Eight spray nozzles need atomising air from a single valve. Design the block that splits the flow.

Datum: the centreline of the upright that carries it, and a level 66 mm above the spray bar's top. The upright is 40 mm wide, with a slot down its front face for M6 nuts; the block hangs on that face and reaches outward, away from the carriage. At its outer end a solenoid valve screws in with an R1/2 taper thread, 12 mm long. Eight push-in elbows, G1/8 with 6 mm threads and 13 mm hexagons, point down for the nozzle tubes. They need 30 mm of height between the block's underside and the level of the bar's top.

Pressure is 3 bar. The valve weighs 0.26 kg and hangs on the block; a clip on the spray bar takes the pull of its hose. Outdoors, with coating mist. 30 a year.

With eight outlets in two rows of four, the block stays short. Ports 18 mm apart across let two 13 mm hexagons, 15 mm over their corners, sit side by side; along the block they are 39 mm apart, which leaves room to turn the elbows.

The body is flat bar, 205 by 50 by 60 mm. One 19 mm gallery runs 168 mm in from the outer end. That is also the core size for the valve's thread, so one drill serves both. The ports rise from the underside to the gallery's axis and break into its flanks. At least 11 mm of outer wall remains beside the ports, far more than 3 bar needs.

Two M6 holes, 30 mm apart, go through the solid inner end on the upright's centreline. Block and valve hang out with about 2 N m, so each screw sees some 65 N. With its centre 66 mm up, the underside is 36 mm above the bar. Anodised and powder-coated, with the threads masked.

The part in FreeCAD (millimetres):

```python
"""Air manifold.

x runs outward from the block's inner end, which is 15 mm inboard of the upright's centreline.
The face at y = 25 lies on the upright; z = 0 is the level 66 mm above the spray bar's top.
"""

import FreeCAD as App
import Part
from FreeCAD import Vector

CLEAR = {3: 3.4, 4: 4.5, 5: 5.5, 6: 6.6, 8: 9, 10: 11}
G18 = 9.73
G18_CORE = 8.8
G12 = 20.96
G12_CORE = 19
UPRIGHT_X = 375
MANIFOLD_IN = 360
MANIFOLD_L = 205
MANIFOLD_W = 50
MANIFOLD_H = 60
MANIFOLD_SCREW = 15
PORTS = [(44 + 39 * k, y) for k in range(4) for y in (-9, 9)]
GALLERY_L = 168
INLET_DEEP = 16
PORT_DEEP = 8
X, Y, Z = Vector(1, 0, 0), Vector(0, 1, 0), Vector(0, 0, 1)


def block(x, y, z):
    """A box between two values on each axis."""
    return Part.makeBox(x[1] - x[0], y[1] - y[0], z[1] - z[0], Vector(x[0], y[0], z[0]))


def drill(shape, points, out, d, depth):
    """Holes into the face that looks toward out."""
    return shape.cut([Part.makeCylinder(d / 2, depth, Vector(*p), out * -1) for p in points])


def manifold_block():
    """One gallery from the inlet at its outer end to eight ports in its underside."""
    low = -MANIFOLD_H / 2
    body = block((0, MANIFOLD_L), (-MANIFOLD_W / 2, MANIFOLD_W / 2), (low, -low))
    body = drill(body, [(MANIFOLD_L, 0, 0)], X, G12_CORE, GALLERY_L)
    body = drill(body, [(MANIFOLD_L, 0, 0)], X, G12, INLET_DEEP)
    body = drill(body, [(x, y, low) for x, y in PORTS], Z * -1, G18_CORE, -low)
    body = drill(body, [(x, y, low) for x, y in PORTS], Z * -1, G18, PORT_DEEP)
    body = drill(body, [(UPRIGHT_X - MANIFOLD_IN, MANIFOLD_W / 2, z) for z in (-MANIFOLD_SCREW, MANIFOLD_SCREW)], Y, CLEAR[6], MANIFOLD_W)
    return body.removeSplitter()


manifold = manifold_block()

result = manifold
Part.show(result)
```
